This panel closes a window on the inner front side of a below-knee prosthetic socket and moves from flush up to 5 mm inward to hold the fit and 4.5 mm outward to let the limb in; 12 are needed a year, each to one wearer's supplied wall surfaces. The window is 37 x 85 mm with 15 mm corners in a 5 mm wall, and the limb, in a soft liner, slides past the edges and presses with up to 100 kPa. Measured inward from the drive's screw axis with the panel flush, its tilt rod is at 13.5 mm, halfway up the window, and the rod's mount has a 14 x 20 mm foot with its base at 18.7 mm; two rails with a 12 mm slot between them lie at 5 mm, from 28 mm below the rod downward, and must stop the tilt at 12 to 13 degrees, while a narrow strut, its near face at 8 to 9.5 mm, runs behind the upper half and stops the tilt the other way at about 10 degrees.

Every wearer's surface differs, so the panel is sintered in PA12 straight from it and then painted. It keeps the wall's 5 mm. Taken as a flat plate reaching 31.5 mm beyond the mount, 100 kPa gives 0.1 x 31.5² / 2 = 50 N mm per mm of width and about 12 MPa, a quarter of the nylon's strength.

A gap of 1 mm all round leaves 35 x 83 mm. The edge on the limb's side has a 2.5 mm radius, so that the liner rides over it when the panel stands proud; the outer edge has 1 mm.

The back swells round the mount, whose foot sits in a pocket of 14.2 x 20.2 mm with 0.1 mm for glue. Lower down the wall curves away from the rails, so a heel 18 mm wide stands out there. It bridges the 12 mm slot and meets both rails: 8.3 mm of gap at 38.5 mm from the rod is 12.5 degrees; with the panel fully outward 3.8 mm of it is left. A 6 mm square pad stands under the strut, but the panel's top edge meets the strut first, flush or fully outward, so the pad does no work and can be left out.

CAD program (build123d, mm):

```python
"""Inner panel, in the socket's frame: origin on the socket's lower face, z up, x forward, -y the inner side.
The brief's datum is DRIVES[1]: origin on the screw axis level with the tilt rod, x outward, z up the screw. The stay is the brief's strut."""

import math
from bisect import bisect
from functools import cache
from build123d import *

LOW = (Align.CENTER, Align.CENTER, Align.MIN)
SHELL_ROWS = [(0, 25, 25, 25, 8, 8), (10, 25.5, 26.5, 26, 6.3, 6), (20, 28, 29.5, 28.5, 4.1, 3.9), (30, 32, 33, 32.5, 3, 2.9),
              (40, 36.5, 37, 36.5, 2.4, 2.3), (50, 40, 40, 39.5, 2.2, 2.1), (62, 41.5, 42, 41.5, 2.2, 2), (80, 41.5, 43, 42, 2.2, 1.9),
              (100, 41.5, 43.5, 42, 2.2, 1.85), (128, 43, 45.5, 42.5, 2.2, 1.8), (150, 45.5, 47.5, 43.5, 2.2, 1.8), (170, 47.5, 50, 45, 2.2, 1.8),
              (190, 49.5, 53.5, 48, 2.2, 1.8), (204, 51, 56, 50.5, 2.2, 1.8), (211, 53, 57, 51.5, 2.15, 1.8), (218, 61, 58, 52.5, 2, 1.8),
              (232, 65, 60, 54, 2, 1.85), (243, 65, 63, 55, 2, 1.9), (252, 65, 70.5, 55.5, 2, 1.9), (268, 65, 73, 56, 2, 2), (296, 65, 73, 56, 2, 2)]
WALL = 5
SHELL_SECTIONS, SHELL_POINTS = 60, 60  # lofted sections, and points round each
CUP = 30  # height of the floor that the limb's end meets
PANEL_GAP = 1
EDGE_R = 1
PANEL_R = 2.5
PANEL_PAD = (6, 25, -15.3)  # the small pad on a front panel, under the stay: its width, height and face
PANEL_HEEL = (18, 5, -36, -13.3)  # on a front panel's back, which falls away from the rails: width, thickness, height and face
STATIONS = [(180, 60.5, 0, 124.5, 0, 7), (-60, 61, -2, 128.5, 2, 0), (60, 61, 2, 128.5, -2, 0)]
DRIVES = [Rot(0, 0, az) * Pos(r, y, z) * Rot(roll, tilt, 0) for az, r, y, z, roll, tilt in STATIONS]
WINDOWS = [(52, 89, 18), (37, 85, 15), (37, 85, 15)]  # width, height, corner radius
NUT_W = 14
MOUNT_L = 20
MOUNT_BASE = -18.7
MOUNT_T = 2
GLUE = 0.1
FRAME_IN = -5
FRAME_TOP = 6.5
RAIL_PITCH = 6.35
RAIL_FIRST = -70.5
STAY_T = 3.2
STAY_L = 48
STAY_BEND = 5
STAY_X = -3.1
STAY = Plane((STAY_X, 0, FRAME_TOP), x_dir=(0, 1, 0), z_dir=(math.cos(math.radians(STAY_BEND)), 0, math.sin(math.radians(STAY_BEND))))  # its outer face
STAY_SEAT = STAY.location * Pos(0, STAY_L, -STAY_T)


def polar(radius, azimuth, z=0.0):
    return Vector(radius * math.cos(math.radians(azimuth)), radius * math.sin(math.radians(azimuth)), z)


def axes(origin, z_dir, x_dir):
    return Plane(origin, x_dir=x_dir, z_dir=z_dir).location


def row_at(rows, x):
    """A table's values at x, on curves through its rows that never overshoot them."""
    k = min(max(bisect([row[0] for row in rows], x) - 1, 0), len(rows) - 2)
    rate = lambda i, j: (rows[i + 1][j] - rows[i][j]) / (rows[i + 1][0] - rows[i][0])

    def slope(i, j):
        p, q = rate(max(i - 1, 0), j), rate(min(i, len(rows) - 2), j)
        return 2 * p * q / (p + q) if p * q > 0 else 0

    h = rows[k + 1][0] - rows[k][0]
    t = (x - rows[k][0]) / h
    return [(1 + 2 * t) * (1 - t) ** 2 * rows[k][j] + t * (1 - t) ** 2 * h * slope(k, j) + t * t * (3 - 2 * t) * rows[k + 1][j] + t * t * (t - 1) * h * slope(k + 1, j)
            for j in range(1, len(rows[0]))]


def skin(sections):
    """A smooth solid through closed, plane sections, each a ring of points."""
    return Solid.make_loft([Wire(Edge.make_spline(ring, periodic=True, parameters=list(range(len(ring) + 1)))) for ring in sections])


def form_radius(azimuth, z, rows=SHELL_ROWS):
    behind, front, half, full_behind, full_front = row_at(rows, z)
    way = polar(1, azimuth)
    reach, n = (front, full_front) if way.X > 0 else (behind, full_behind)
    return (abs(way.X / reach) ** n + abs(way.Y / half) ** n) ** (-1 / n)


def slant(azimuth, z):
    """The radial depth that makes 1 mm of wall."""
    slope = (form_radius(azimuth, z + 3) - form_radius(azimuth, z - 3)) / 6
    return min(math.hypot(1, slope), 1.25)


def inner_radius(azimuth, z):
    return form_radius(azimuth, z) - WALL * slant(azimuth, z)


def seat(drive, x, z):
    return drive * axes((x, 0, z), (1, 0, 0), (0, 1, 0))


RAIL_SEATS = [seat(drive, FRAME_IN, RAIL_FIRST + RAIL_PITCH) for drive in DRIVES]
STAY_SEATS = [drive * STAY_SEAT for drive in DRIVES]
MOUNDS = [(Plane(place), 13, 8, 1.5, 17) for place in RAIL_SEATS] + [(Plane(place), 1, 1, 1.2, 14) for place in STAY_SEATS] \
    + [(Plane(seat(drive, MOUNT_BASE + MOUNT_T, 0)), 5, 8, -0.4, 14) for drive in DRIVES]


@cache
def outer_radius(azimuth, z):
    radius, way = form_radius(azimuth, z), polar(1, azimuth)
    for top, half_w, half_h, proud, blend in MOUNDS:
        if way.dot(top.z_dir) > 0.5 and abs(z - top.origin.Z) < half_h + blend + 6:
            level = ((top.origin - Vector(0, 0, z)).dot(top.z_dir) + proud) / way.dot(top.z_dir)
            off = polar(level, azimuth, z) - top.origin
            away = math.hypot(max(abs(off.dot(top.x_dir)) - half_w, 0), max(abs(off.dot(top.y_dir)) - half_h, 0)) / blend
            if away < 1 and level > radius:
                radius += (level - radius) * (1 - away) ** 3 * (1 + 3 * away)
    return radius


def sleeve(radius, z0, z1, count, points):
    heights = [z0 + (z1 - z0) * k / count for k in range(count + 1)]
    return skin([[polar(radius(a, z), a, z) for a in (100 + 360 * k / points for k in range(points))] for z in heights])


SHELL_TOP = SHELL_ROWS[-1][0]


@cache
def outside():
    return sleeve(outer_radius, 0, SHELL_TOP, SHELL_SECTIONS, SHELL_POINTS)


@cache
def inside():
    return sleeve(inner_radius, CUP, SHELL_TOP + 2, SHELL_SECTIONS, SHELL_POINTS // 2)


@cache
def shell_blank():
    with BuildPart() as blank:
        add(outside())
        add(inside(), mode=Mode.SUBTRACT)
    return blank.part


def window(k, gap=0):
    width, height, corner = WINDOWS[k]
    with BuildPart() as prism:
        with BuildSketch(Plane(seat(DRIVES[k], -40, 0))):
            RectangleRounded(width - 2 * gap, height - 2 * gap, corner - gap)
        extrude(amount=40)
    return prism.part


def point(place, x=0.0, y=0.0, z=0.0):
    return (place * Pos(x, y, z)).position


def heading(place, x=0.0, y=0.0, z=0.0):
    return (point(place, x, y, z) - point(place)).normalized()


k = 1

# Cut from the socket's whole wall
with BuildPart() as part:
    add(shell_blank())
    add(window(k, PANEL_GAP), mode=Mode.INTERSECT)
    for side, radius in ((0, PANEL_R), (1, EDGE_R)):
        skins = part.faces().sort_by(SortBy.AREA)[-2:].sort_by(Axis((0, 0, 0), heading(DRIVES[k], x=1)))
        fillet(skins[side].outer_wire().edges(), radius)
    if k:
        width, height, face = PANEL_PAD
        with BuildSketch(Plane(seat(DRIVES[k], face, height))):
            RectangleRounded(width, width, 1.5)
        extrude(amount=-WALL / 2 - 1)
        width, thickness, height, face = PANEL_HEEL
        with BuildSketch(Plane(seat(DRIVES[k], face, height))):
            SlotOverall(width, thickness)
        extrude(amount=MOUNT_BASE - WALL - face)
    with Locations(seat(DRIVES[k], MOUNT_BASE - GLUE, 0)):
        Box(NUT_W + 2 * GLUE, MOUNT_L + 2 * GLUE, 6, align=LOW, mode=Mode.SUBTRACT)

result = part.part
```
